Three arms of a hand stapler swing about one common axis, and this part is that axis.
- From the outside in, it passes through the upper arm (17 mm over its outer faces, 1 mm walls, 4.25 mm holes), the lower arm (14.1 mm over its faces, 1.2 mm walls, 4.25 mm holes) and the magazine (11.3 mm over its faces, 4.1 mm holes).
- All three must turn freely, by up to 7.5 degrees.
- In a hard squeeze the upper arm presses on the lower one through it with 400 N.
- It goes in from one side as the last piece of that joint, and must not work loose.
- Both ends show, close to the palm, on damp counters.
- 200,000 are needed each year.

The holes call for a 4 mm pin. The load passes from each upper wall to the lower wall beside it, 1.55 mm away between their middles: 200 × 1.55 = 310 N mm, or about 50 MPa in bending. Soft steel is plenty, so I cold-head it from C10C wire, turn the groove and chrome it.

One end has a domed head, 5.5 mm across and 1.4 high, smooth to the palm. The other has a groove for a standard 3.2 mm E-clip (DIN 6799), which goes on from the side without a press and can't back off as a thread might. The groove is 3.2 mm in diameter and 0.7 wide for a 0.6 mm clip, which leaves room for the plating.

From head to groove it measures 17.25 mm, so the 17 mm arm has 0.25 mm of play, or 0.35 mm with the clip against the groove's far face, and isn't pinched. A 1 mm tip stays beyond the groove, rounded at 0.6 mm to find its way through six holes.

CAD program (OpenSCAD, mm):

```openscad
// Rear pin.

$fn = 96;

PIN_D = 4;
PIN_HEAD_D = 5.5;
PIN_HEAD_H = 1.4;
PIN_HEAD_RIM = 0.4;
PIN_TIP = 1;
PIN_TIP_R = 0.6;
RING_BORE = 3.2;
RING_T = 0.6;
RING_PLAY = 0.25;
RING_GROOVE_D = RING_BORE;
RING_GROOVE_W = RING_T + 0.1;  // its groove, with room for the plating
GRIP_W = 17;

// How far below its head the pin has its groove's two faces and its tip.
grip = -GRIP_W - RING_PLAY;
groove = grip - RING_GROOVE_W;
tip = groove - PIN_TIP;

// the domed head: its sphere's radius, and half the angle from its top to its rim
dome_h = PIN_HEAD_H - PIN_HEAD_RIM;
dome_r = (pow(PIN_HEAD_D / 2, 2) + pow(dome_h, 2)) / (2 * dome_h);
half_angle = atan2(dome_h, PIN_HEAD_D / 2);

arc_steps = 24;

module pin_profile() {
    polygon([
        for (i = [0 : arc_steps - 1])
            let (a = 2 * half_angle * i / arc_steps)
            [dome_r * sin(a), PIN_HEAD_H - dome_r * (1 - cos(a))],
        [PIN_HEAD_D / 2, PIN_HEAD_RIM],
        [PIN_HEAD_D / 2, 0],
        [PIN_D / 2, 0],
        [PIN_D / 2, grip],
        [RING_GROOVE_D / 2, grip],
        [RING_GROOVE_D / 2, groove],
        [PIN_D / 2, groove],
        // the rounded tip
        for (i = [0 : arc_steps])
            let (a = 90 * i / arc_steps)
            [PIN_D / 2 - PIN_TIP_R * (1 - cos(a)), tip + PIN_TIP_R * (1 - sin(a))],
        [0, tip]
    ]);
}

rotate_extrude()
    pin_profile();
```
